A glass pane floats on springs inside an oven door, so that vacuum can draw it on to its gasket. The springs place it in depth but should not carry its weight. A support under the middle of its lower edge does that.

- Pane: 12.7 mm thick, edges chamfered 0.8 mm, 5.9 kg.
- From its place under vacuum the pane moves 2.5 mm toward the front and 1 mm toward the back. It must slide on the support without sticking or chipping.
- The support stands on the door's bottom flange, 1.5 mm sheet with a 6.6 mm hole below the pane's mid-plane. From the flange to the pane's edge is 46 mm.
- Behind the hole's axis there is 11 mm of room, in front 22.9 mm.
- The pane may reach about 160 °C, an estimate still to be tested.
- 1,200 a year, one per oven.

The pane has to slide on its support every time the vacuum comes and goes. I turn the post from PTFE: at a friction of about 0.1 the pane's 58 N resist the springs with only 6 N. PTFE is also soft enough not to chip the glass, and 160 °C is well within its range.

Its softness sets the diameter. On a 16 mm post the pane's edge bears on about 150 mm², so the pressure is 58 / 150 = 0.4 MPa, low enough to keep creep small. With the pane 2.5 mm forward, its mid-plane still lies 5 mm inside the post's flat top. The 8 mm radius fits the 11 mm behind the axis.

The length is the full 46 mm between flange and glass. An M6 screw from below holds the post. The post is tapped 16 mm deep and the screw grips over some 12 mm, two diameters, because threads in PTFE are weak; the drilling goes to 20 mm. Both ends are chamfered 0.5 mm.

CAD program (build123d, mm):

```python
"""Pane rest."""

from build123d import *

DOOR_H = 495
DOOR_T = 1.5
PANE_H = 400
REST_D = 16
REST_THREAD = 16
REST_DRILLED = 20
EDGE = 0.5  # chamfer on turned pieces
MIN = (Align.CENTER, Align.CENTER, Align.MIN)
CUT = Mode.SUBTRACT

with BuildPart() as rest:
    Cylinder(REST_D / 2, (DOOR_H - PANE_H) / 2 - DOOR_T, align=MIN)
    Cylinder(5 / 2, REST_DRILLED, align=MIN, mode=CUT)
    Cylinder(6 / 2, REST_THREAD, align=MIN, mode=CUT)  # M6
    levels = rest.edges().group_by(Axis.Z)
    chamfer(levels[0] + levels[-1], EDGE)

result = rest.part
```
